- The motor of a drone's rotor needs air drawn through its windings. This part turns with the rotor and does that.
- Datum: top face of the motor's bell, 113 mm across.
- Air comes up through six 18 mm holes, 33 mm from the axis.
- In the way stand a central hub, 41 mm at its foot, and two forged posts, 24 mm at their foot, 36 mm to either side. A forged rib, 10 mm wide and 4.8 mm high, joins each post to the hub.
- Two M3 threads lie 48 mm from the axis, square to the posts. They run right through the bell's top, which is 4 mm thick; the motor's coils lie 3 mm below it.
- Folding rotor blades sweep about 11 mm above the datum at those threads, and about 8 mm above it at 65 mm radius.
- Half of the motors turn clockwise, half anticlockwise, up to 2,000 rpm.
- Dust, spray and heat from the motor.
- 40,000 a year.

Since motors turn both ways, I make the vanes straight and radial. One moulding then serves all of them.

The disc is 132 mm across and 2 mm thick, held 5 mm above the bell, which leaves 0.2 mm over the ribs. Under its rim hang 24 vanes, 1.6 mm thick, from 52 to 65.5 mm radius. They throw air outward and so draw more up through the bell's holes.

A 41.5 mm hole clears the hub. The post holes are 25 mm, because forged posts vary and should not decide where the disc sits. Nor should the ribs, but 0.2 mm is less than a forging varies by, and a high rib would lift the disc off the bell. The disc as drawn falls short here: over each rib a slot 12 mm wide must join the hub's hole to the post's. Two 7 mm bosses stand on the bell, with 3.6 mm screw holes. The screws are 10 mm long: 7 mm pass through the fan and 3 mm enter the thread, so they end inside the bell's top, clear of the coils.

The fan is 7 mm high at its rim and under 9 mm at the screw heads, so the blades fold over it. PA6-GF30 takes the motor's heat; at 14 m/s the rim is hardly stressed. The vanes have 1° of draft to leave the mould.

The part in CadQuery (millimetres):

```python
"""Fan disc, drawn in its place on the motor: the bell's top face is at z = 104."""

import math
import cadquery as cq

DRAFT = 1
BELL_TOP = 104
POST_D = 24
FAN_D, FAN_TOP, FAN_T, FAN_VANES, FAN_SCREW_R = 132, 111, 2, 24, 48
FAN_SCREW_HOLE, FAN_POST_PLAY = 3.6, 1  # ISO 273 coarse; round the forged posts
PIVOT_R = 36
UP, DOWN = cq.Vector(0, 0, 1), cq.Vector(0, 0, -1)
BOTH = (1, -1)


def tan(angle):
    return math.tan(math.radians(angle))


def boss(at, along, d, height, draft=0):
    """A round boss, or when cut a cored hole, of diameter d at its root."""
    cone = cq.Solid.makeCone(d / 2, d / 2 - height * tan(draft), height, cq.Vector(*at), along)
    return cq.Workplane(obj=cone)


under = FAN_TOP - FAN_T
vane_in, vane_out = 52, FAN_D / 2 - 0.5

vanes = (
    cq.Workplane(cq.Plane((0, 0, under), (1, 0, 0), (0, 0, -1)))
    .polarArray((vane_in + vane_out) / 2, 7.5, 360, FAN_VANES)
    .rect(vane_out - vane_in, 1.6)
    .extrude(under - BELL_TOP, taper=DRAFT)
)

fan = boss((0, 0, under), UP, FAN_D, FAN_T, 3).union(vanes)
fan = fan.cut(boss((0, 0, under), UP, 41.5, FAN_T, -3))
for side in BOTH:
    fan = (
        fan.cut(boss((side * PIVOT_R, 0, under), UP, POST_D + FAN_POST_PLAY, FAN_T, -3))
        .union(boss((0, side * FAN_SCREW_R, under), DOWN, 7, under - BELL_TOP, DRAFT))
        .cut(boss((0, side * FAN_SCREW_R, BELL_TOP), UP, FAN_SCREW_HOLE, 10, -0.6))
    )

result = fan
```
